Each of the two barrels on a laboratory syringe pump is pressed into a V by an arm on an upright sprung post, 29.5 mm to the side of the V's middle, with up to 18 N. The arm rests on the post's 7.95 mm shoulder, round a 6.5 mm neck, under a 12.5 mm knob by which wet-gloved users lift it and turn it half round; it must not reach more than 38 mm from the post's axis as it swings. For thin barrels and when parked it sinks into a slot in the syringe block, 14 mm wide, with its floor 15 mm below the block's top; the block ends 9.5 mm behind the post, and the 100 degree V crosses the slot's inner end with its unrounded point 6 mm below that floor. The pumps are wiped with 70% ethanol, and 800 arms are needed a year.

The slot and the V set this arm's size, not its strength. At the post, 18 N × 29.5 mm = 531 N mm acts on a section 15 mm high and 13 − 6.6 = 6.4 mm wide, which gives only 2.2 N/mm².

The arm is 13 mm wide, with 0.5 mm on each side in the slot, and 15 mm high, so it lies flush with the block's top when it is down.

Its tip reaches 36.5 mm from the post, 7 mm past the middle of the V. There the V's wall has risen 7 / tan 50° = 5.9 mm, just under the slot's floor, so the arm can still sink fully. Over its 3 mm corners the tip swings at 36.7 mm, inside the 38 mm limit. The tail ends flush with the block.

It is milled from aluminium and anodised against wiping. The shape is symmetrical about its length, so one part serves both posts. Chamfers of 0.5 mm round the top and the underside spare gloves and barrels.

The part in CadQuery (millimetres):

```python
"""Clamp arm."""

import cadquery as cq

SPAN = 165
EDGE = 0.5
ARM_L = 46
ARM_W = 13
ARM_H = 15
ARM_R = 3
POST_Y = 73
NECK_D = 6.6
ARM_TAIL = SPAN / 2 - POST_Y

arm = (
    cq.Workplane("XY")
    .center(0, ARM_L / 2 - ARM_TAIL)
    .rect(ARM_W, ARM_L)
    .extrude(ARM_H)
    .edges("|Z and >Y")
    .fillet(ARM_R)
    .faces("|Z")
    .edges()
    .chamfer(EDGE)
    .faces(">Z")
    .workplane(origin=(0, 0, 0))
    .hole(NECK_D)
)

result = arm
```
